Design the nose piece of a classroom rover: it takes collisions, carries the caster and seats the face. Datum: the middle of the drive axle in plan, nose toward -y, z = 0 on the 3 mm acrylic deck it lies on. The deck ends at y = -93.

- Caster at (0, -81.5): its head comes up through a 29 x 15.4 mm deck slot and bears at z = 0. The M4 stem rises 8 mm and takes a lock nut 5 mm high. Upward load 13 N.
- Posts, 4.5 mm across, stand on the deck at (±33.5, -71).
- The face sits at z = 7.5 with its back at y = -78, held by 2.2 mm screws from below at (±11.5, -80.4). Under it a 10.7 mm spigot, centred on the caster's stem, reaches down to z = 6.5; it is hollowed to clear the stem and nut.
- Behind it a 1.6 mm board sends legs down to z = 2, |x| from 25 to 36.5. Their LEDs light two bars in the nose, 12.5 x 3 x 3 mm, at |x| from 25 to 37.5 and z = 4.7.

A wall hits the nose with 50 N. 120 a year.

Light has to cross this piece from the board to the nose, through chambers 11.3 x 3 mm closed above and below. Nylon powder printing leaves them free of supports, and nylon takes knocks that would chip the acrylic.

The front is an arc of 135 mm radius. Its lowest 1.7 mm stands out a further 1.2 mm as a lip, to y = -95.7, so the wall meets it 2.7 mm before the deck.

The caster's nut sits in an 11 mm well on a 2 mm floor. Beside it, 22 mm from the centre, two tapping screws from below hold the bumper down against the caster's push. Two M3 screws clamp the lip farther out.

The posts pass through 5.1 mm holes in low bosses and still stand on the deck. Each light bar has a pocket with 0.2 mm of glue gap a side, inside a 0.8 mm frame.

The model, in CadQuery:

```python
"""Bumper. Built in the rover's own heights, with z = 0 on the ground and the deck's upper face at z = 31; it lies on the lower deck's nose and carries the caster."""

import cadquery as cq

SIDES = (1, -1)
M4_CLEAR = 4.5
M3_CLEAR = 3.4
ST_CLEAR = 2.5  # for the 2.2 mm tapping screws
ST_PILOT = 1.9
SHEET = 3
TYRE_D = 70
AXLE_Z = TYRE_D / 2
DECK_Z = AXLE_Z - 4  # upper face of the lower deck
POST_D = 4.5  # its ends bear on the acrylic
FRONT_POST = (33.5, -71)
SWIVEL_Y = -81.5
BUMPER_NOSE, BUMPER_ARC, BUMPER_X, BUMPER_CORNER, BUMPER_BACK = -94.5, 135, 42.5, 7, -74
BUMPER_TOP, BUMPER_EDGE = DECK_Z + 7.5, 1
LIP_TOP, LIP_OUT = DECK_Z + 1.7, 1.2
ARM_X, ARM_BACK, WING_BACK = 28, -66.5, -77.5
BOSS_D, BOSS_TOP = 7, DECK_Z + 4.5
BUMPER_SCREW, BUMPER_DIMPLE = (40.4, -73.5), (39.5, -82)
NOSE_SCREW = (22, -81)  # holds the bumper down beside the caster
STEM_WELL = 11
STEM_SEAT = DECK_Z + 2
BAR_X, BAR_Z, BAR_PROUD, BAR_FRAME = (25, 37.5), DECK_Z + 4.7, 0.3, 1
BAR_DEPTH, BAR_SHOULDER = 3, 0.6  # a thin diffuser, lit across an open chamber
GLUE_GAP = 0.2  # a side, in a printed pocket
FACE_W = 73
FACE_BACK = -78
FACE_SCREWS = [(s * 11.5, FACE_BACK - 2.4) for s in SIDES]
FACE_SCREW_Z = BUMPER_TOP - 4
PCB_T = 1.6
LEG_X, LEG_END = (BAR_X[0], FACE_W / 2), -5.5  # a leg reaches down behind each light bar


def paired(items):
    return [(s * x, *rest) for x, *rest in items for s in SIDES]


def bumper_plan(out, back, bottom, top):
    height = top - bottom
    block = cq.Workplane("XY", origin=(0, back - 20, bottom)).box(
        2 * (BUMPER_X + out), 40, height, centered=(True, True, False)
    )
    return (
        cq.Workplane("XY", origin=(0, BUMPER_NOSE + BUMPER_ARC, bottom))
        .circle(BUMPER_ARC + out)
        .extrude(height)
        .intersect(block)
        .edges("|Z")
        .edges("<Y")
        .fillet(BUMPER_CORNER + out)
    )


def bar_strips(beyond, proud, sunk, height):
    """Strips along the bumper's arc, one a side: so much longer than a light bar at each end, and so far out of the bumper's face and into it."""
    bottom = BAR_Z - height / 2
    blocks = (
        cq.Workplane("XY", origin=(0, BUMPER_NOSE, bottom))
        .pushPoints(paired([(sum(BAR_X) / 2, 0)]))
        .rect(BAR_X[1] - BAR_X[0] + 2 * beyond, 40)
        .extrude(height)
    )
    return (
        cq.Workplane("XY", origin=(0, BUMPER_NOSE + BUMPER_ARC, bottom))
        .circle(BUMPER_ARC + proud)
        .circle(BUMPER_ARC - sunk)
        .extrude(height)
        .intersect(blocks)
    )


lip_gap = (
    cq.Workplane("XY", origin=(0, BUMPER_BACK + 10, DECK_Z))
    .box(2 * ARM_X, 20, LIP_TOP - DECK_Z, centered=(True, True, False))
    .edges("|Z")
    .fillet(3)
)
lip = (
    bumper_plan(LIP_OUT, ARM_BACK, DECK_Z, LIP_TOP)
    .edges("|Z")
    .edges(">Y")
    .fillet(3)
    .cut(lip_gap)
)

back_block = cq.Workplane("XY", origin=(0, BUMPER_BACK - 5, LIP_TOP)).box(
    2 * (LEG_X[1] + 1.5), 10, BUMPER_TOP - LIP_TOP, centered=(True, True, False)
)
bumper = (
    lip.union(bumper_plan(0, WING_BACK, LIP_TOP, BUMPER_TOP).union(back_block))
    .faces(">Z")
    .edges()
    .filter(lambda e: e.Center().y < WING_BACK - 0.1)
    .fillet(BUMPER_EDGE)
)

bosses = (
    cq.Workplane("XY", origin=(0, 0, LIP_TOP))
    .pushPoints(paired([FRONT_POST]))
    .circle(BOSS_D / 2)
    .extrude(BOSS_TOP - LIP_TOP)
)
bumper = (
    bumper.union(bosses)
    .copyWorkplane(cq.Workplane("XY", origin=(0, 0, BUMPER_TOP)))
    .pushPoints(paired([FRONT_POST]))
    .hole(POST_D + 0.6)
    .pushPoints(paired([BUMPER_SCREW]))
    .cboreHole(M3_CLEAR, 6.2, BUMPER_TOP - LIP_TOP)
    .pushPoints(paired([BUMPER_DIMPLE]))
    .hole(1.6, 0.6)
    .pushPoints([(0, SWIVEL_Y)])  # for the caster's stem and nut
    .cboreHole(M4_CLEAR, STEM_WELL, BUMPER_TOP - STEM_SEAT)
    .pushPoints(paired([NOSE_SCREW]))
    .hole(ST_PILOT)
)
well_rim = cq.Solid.makeCone(
    STEM_WELL / 2, STEM_WELL / 2 + 0.3, 0.3, pnt=cq.Vector(0, SWIVEL_Y, BUMPER_TOP - 0.3)
)
bumper = bumper.cut(cq.Workplane(obj=well_rim))

# frames round the light bars
bumper = bumper.union(bar_strips(BAR_FRAME, BAR_PROUD, BAR_DEPTH, SHEET + 2 * BAR_FRAME))
bumper = bumper.cut(bar_strips(GLUE_GAP, BAR_DEPTH, BAR_DEPTH - BAR_PROUD, SHEET + 2 * GLUE_GAP))

# chambers from the LEDs to the bars
chambers = (
    cq.Workplane("XY", origin=(0, (FACE_BACK + BUMPER_NOSE) / 2, BAR_Z - SHEET / 2))
    .pushPoints(paired([(sum(BAR_X) / 2, 0)]))
    .rect(BAR_X[1] - BAR_X[0] - 2 * BAR_SHOULDER, FACE_BACK - BUMPER_NOSE)
    .extrude(SHEET)
)
# for the light board's legs
leg_slots = (
    cq.Workplane("XY", origin=(0, FACE_BACK + 0.2, BUMPER_TOP))
    .pushPoints(paired([(sum(LEG_X) / 2, 0)]))
    .rect(LEG_X[1] - LEG_X[0] + 0.8, PCB_T + 2)
    .extrude(LEG_END - 0.4)
)
bumper = bumper.cut(chambers).cut(leg_slots)

# driven from below, so the workplane faces down and its y is reversed
underside = cq.Workplane(cq.Plane(origin=(0, 0, DECK_Z), xDir=(1, 0, 0), normal=(0, 0, -1)))
bumper = (
    bumper.copyWorkplane(underside)
    .pushPoints([(x, -y) for x, y in FACE_SCREWS])
    .cboreHole(ST_CLEAR, 4.8, FACE_SCREW_Z - DECK_Z)
)

result = bumper
```
